Air from a dust station's 800 W blower leaves through slots in the rear cover, and this part is the last filter before the room. The cover's inner face is flat. Its slots fill a field 110 mm wide and 52.5 mm high, in eight rows of two, each slot 53 × 3.5 mm. A relay stands 9 mm from that face, in front of part of the field, and must not be touched. The air is dry and warm, and has passed the bag and another filter. The maker needs 50,000 a year.

Open-cell foam lets the air through with little loss and catches lint and coarse dust. Most of the fine dust, of a few micrometres, that has passed the bag goes through the foam too. So the bag has to stop it: it needs a layer of melt-blown fleece, for which it has many times the area of the slots' field. It is cut from sheet on a steel-rule die, which suits a plain rectangle.

The size follows from the slots. The field of 110 × 52.5 mm gets 4 mm more on every side, which gives 118 × 60.5 mm. That border covers closed wall all round, so there is room to fix the foam without blocking a slot, and air cannot slip past its edge. The corners have a 4 mm radius, so they don't lift as easily as sharp ones.

At 5 mm thick it leaves 4 mm of air in front of the relay. A 10 mm sheet would press against it.

The part in CadQuery (millimetres):

```python
"""Exhaust filter."""

import cadquery as cq

VENT_Y, VENT_Z, VENTS = (-150, -40), 240, 8

grow = 4
width = VENT_Y[1] - VENT_Y[0] + 2 * grow
height = 7 * VENTS - 3.5 + 2 * grow
thickness = 5

result = (
    cq.Workplane("XY", origin=(VENT_Y[0] - grow, VENT_Z - grow, 0))
    .box(width, height, thickness, centered=False)
    .edges("|Z")
    .fillet(4)
)
```
